A survey camera rides on a plate with soft mounts in a drone's pod. A stop at each end of the plate must catch it in rough landings. Take the datum on the floor's top, at the centre of the notch's round end.

- The plate is 2 mm thick, with its underside 15 mm above the floor. Its notch is 15 mm wide, with a round inner end, and opens outward.
- The plate may sway 3 mm any way before it is stopped, and sink 7 mm at most.
- Contact in sway must be on rubber: a tube 9 mm outside, 5.5 mm inside and 12 mm long.
- The 3 mm floor has two 4.3 mm holes, 8 mm to each side of the datum. Nothing may stand out below it.
- Soft mounts begin 18.5 mm to each side, and an autopilot 10.5 mm outward.
- The camera weighs up to 1.2 kg. Expect 9 g along and 18 g down.
- 200 a year.

One small piece can do both jobs: a post for sway and a foot for sinking. It is sintered in PA12, because 200 a year don't repay a mould.

The post is 6 mm across, so the 5.5 mm rubber tube stretches on and grips. Stretched, the tube is about 9.3 mm outside, so in a 15 mm notch the plate has about 2.8 mm each way, within the 3 mm allowed.

Fore and aft, one post may take the whole load: 1.2 kg x 9 g = 106 N. It acts 7 mm above the foot and gives 742 N mm on 21 mm³, or 35 MPa. Sintered PA12 bears somewhat over 40 MPa, so this is close but enough for a rare event.

The foot is 9 mm high and stops the plate after 6 mm. Its 11 x 26 mm base gives the glue its area and stays clear of the soft mounts. Two 4 mm pegs place it. They are 2.7 mm long, so they end inside the floor.

The part in CadQuery (millimetres):

```python
"""Snubber. Pegged into the floor. Its post stops the camera plate before it can touch the autopilot or the lens its port; its foot is the stop in a hard landing."""

import cadquery as cq

PLY = 3  # the floor's thickness
FIT, LEAD_IN = 0.3, 0.5  # the pegs end this far inside the floor; chamfer on the ends of pegs and post
SNUBBER_FOOT = (11, 26, 9)
SNUBBER_PEGS = (4, 8)
SNUBBER_POST, SNUBBER_SLEEVE = 6, (9, 5.5, 12)  # the rubber sleeve is stretched onto its post


def pad(size, high, radius=3.2):
    return (
        cq.Workplane("XY")
        .box(*size[:2], high, centered=(True, True, False))
        .edges("|Z")
        .fillet(radius)
    )


(peg, apart), high = SNUBBER_PEGS, SNUBBER_FOOT[2]
snubber = (
    pad(SNUBBER_FOOT, high, 3)
    .faces(">Z")
    .workplane(origin=(0, 0, 0))
    .circle(SNUBBER_POST / 2)
    .extrude(SNUBBER_SLEEVE[2])
    .faces("<Z")
    .workplane(origin=(0, 0, 0))
    .rarray(1, 2 * apart, 1, 2)
    .circle(peg / 2)
    .extrude(PLY - FIT)
    .edges("<Z or >Z")
    .chamfer(LEAD_IN)
)

result = snubber
```
